- Lets a finger work a small slide switch that sits behind a robot's tail wall.
- Datum: the switch's front face, on its lever's centreline in mid travel; distances run outward.
- Lever: 2 mm wide, 1.5 mm high, 4 mm long; it moves 2 mm sideways in all.
- Tail wall: from 1.7 to 3.7 mm. Its window is 7.6 mm wide and 4.8 mm high.
- The circuit board lies 2.2 mm above the centreline and reaches 0.75 mm out.
- Guard rails above and below the window end at 6.7 mm. The knob must stay behind them, so that it isn't switched by accident.
- It must not fall out or show a gap at the sides of the window.
- Finger force only. 20,000 a year.

The lever ends close to the wall's outer face, so a cap has to bring it within a finger's reach. It is a small ABS moulding that slips over the lever. The pocket is 2.3 × 1.8 mm, loose enough to take up errors between board and wall.

The blade is 4.6 mm wide. With 2 mm of travel it sweeps 6.6 mm and keeps 0.5 mm from each side of the window. It ends 5.7 mm out, 2 mm beyond the wall but 1 mm behind the rails.

A flange 12.6 mm wide and 1.1 mm thick lies between switch and wall. It is wider than the window in both positions, so it traps the knob without a fastener and closes the gap at the sides. It is only 4.1 mm high, because the board lies 2.2 mm above the centreline.

CAD program (build123d, mm):

```python
"""Switch knob. Its flange is trapped between the switch and the tail wall.
z runs outward from the flange's back, which lies 0.2 mm outside the switch's front face.
SWITCH_Y and KNOB_Y are the places of the switch's middle and the flange's back along the robot."""

import math
from build123d import *

DRAFT = 1
GAP = 0.2  # between mouldings
PLAY = 0.3  # across a moulded sliding fit
SWITCH_Y = 116
SWITCH_SIZE = (8.6, 4.5, 4.4)
LEVER = (2, 4, 1.5)
KNOB, KNOB_FLANGE, KNOB_Y = (4.6, 4, 5.5), (12.6, 4.1, 1.1), 118.45


def tan(degrees):
    return math.tan(math.radians(degrees))


def block(width, length, z0, z1, radius=0.0, draft=DRAFT):
    """A drafted block that is width x length at z0 and narrows toward z1."""
    with BuildPart(mode=Mode.PRIVATE) as body:
        for z in (z0, z1):
            less = abs(z - z0) * tan(draft)
            with BuildSketch(Plane.XY.offset(z)):
                if radius:
                    RectangleRounded(width - 2 * less, length - 2 * less, radius - less)
                else:
                    Rectangle(width - 2 * less, length - 2 * less)
        loft(ruled=True)
    return body.part


def knob_socket():
    """A loose pocket for the switch's lever, with its lead-in."""
    deep = SWITCH_Y + SWITCH_SIZE[1] / 2 + LEVER[1] + GAP - KNOB_Y
    width, height = LEVER[0] + PLAY, LEVER[2] + PLAY
    return block(width, height, 0, deep, draft=0.6) + block(width + 0.6, height + 0.6, 0, 0.4, draft=45)


with BuildPart() as knob:
    add(block(*KNOB[:2], 0, KNOB[2], 0.6))
    fillet(knob.faces().sort_by(Axis.Z)[-1].edges(), 0.4)
    add(block(*KNOB_FLANGE[:2], 0, KNOB_FLANGE[2], 0.8))
    add(knob_socket(), mode=Mode.SUBTRACT)

result = knob.part
```
